- Two of these, 470 mm apart, form the cradle under a crane girder that holds the hoist's lead sheave: 600 a year.
- Datum: the girder's centreline, and the underside of its flange, which the part must clear as the hoist travels.
- Sheave axle: Ø69.8, 64 mm toward the drum, 160 down. The sheave slides along it, so one plate gets up to 30 kN, downward and toward the drum at about 45°.
- Axle keeper: two M10 screws, 64 apart, one above the other, 44 from the axle's centre toward the girder's middle.
- Load pin: Ø30, 46 toward the drum, 75 down; 12.4 kN downward. Only one of the two plates carries it.
- Keel plate: face 115 away from the drum, from 20 to 200 down.
- Side plate: face 282 toward the drum, its foot 160 down.
- The standing test adds 25% to the loads.

The cradle has to bridge 397 mm between keel and side plate in the little height under the girder. Plates on edge do that with the least steel. These are 15 mm S355, laser-cut and welded in, 20 mm below the flange.

The axle presses on its hole with 30,000/(70 × 15) = 29 N/mm², the load pin with 12,400/(30 × 15) = 28 N/mm². The two plates are bored in line after welding. Bored singly, their holes would be out of line by the weld's shrinkage, and the axle wouldn't enter with its 0.2 mm of play.

The lower edge dips to 225 mm below the flange only round the axle, where it leaves 30 mm of steel under the Ø70 hole. Toward both ends it rises again.

Only one plate needs the pin's hole, and only one the keeper's threads. Both get all of them, so there is one drawing and no wrong one to pick up.

The model, in OpenSCAD:

```openscad
// Cross plate. x runs from the girder's centreline toward the drum, y upward;
// the underside of the girder's flange is at y = 350.

$fn = 96;

SIDE_X = 282;
SIDE_FOOT_H = 190;
CRADLE_T = 15;
CRADLE_TOP_H = 330;
KEEL_X = -115;
KEEL_FOOT_H = 150;
SHEAVE_D = 220;
FALL_X = -46;
LEAD_X = FALL_X + SHEAVE_D / 2;
LEAD_H = 190;
LEAD_AXLE_D = 70;
AXLE_KEEPER_X = -44;
AXLE_KEEPER_SCREWS = 64;
ANCHOR_H = 275;
LOAD_PIN_D = 30;
SIDES = [1, -1];

foot = LEAD_H - 65;
foot_half = 70;
foot_r = 50;
eps = 0.01;

// Slopes of the lower edges on either side of the foot.
keel_slope = atan2(KEEL_FOOT_H + 10 - foot, LEAD_X - foot_half - KEEL_X);
side_slope = atan2(SIDE_FOOT_H + 10 - foot, SIDE_X - LEAD_X - foot_half);

function arc(centre, r, from, to, steps = 16) =
    [for (i = [0:steps])
        let (a = from + (to - from) * i / steps)
        centre + r * [cos(a), sin(a)]];

module outline() {
    keel_centre = [LEAD_X - foot_half + foot_r * tan(keel_slope / 2), foot + foot_r];
    side_centre = [LEAD_X + foot_half - foot_r * tan(side_slope / 2), foot + foot_r];
    polygon(concat(
        [[KEEL_X, CRADLE_TOP_H], [KEEL_X, KEEL_FOOT_H + 10]],
        arc(keel_centre, foot_r, -90 - keel_slope, -90),
        arc(side_centre, foot_r, -90, -90 + side_slope),
        [[SIDE_X, SIDE_FOOT_H + 10], [SIDE_X, CRADLE_TOP_H]]
    ));
}

// Holes through the plate. Tapped holes have the thread's major diameter.
module drill(d, places) {
    for (p = places)
        translate([p[0], p[1], -eps])
            cylinder(d = d, h = CRADLE_T + 2 * eps);
}

function keeper_threads() =
    [for (s = SIDES) [LEAD_X + AXLE_KEEPER_X, LEAD_H + s * AXLE_KEEPER_SCREWS / 2]];

difference() {
    linear_extrude(CRADLE_T) outline();
    drill(LEAD_AXLE_D, [[LEAD_X, LEAD_H]]);
    drill(LOAD_PIN_D, [[-FALL_X, ANCHOR_H]]);
    drill(10, keeper_threads());
}
```
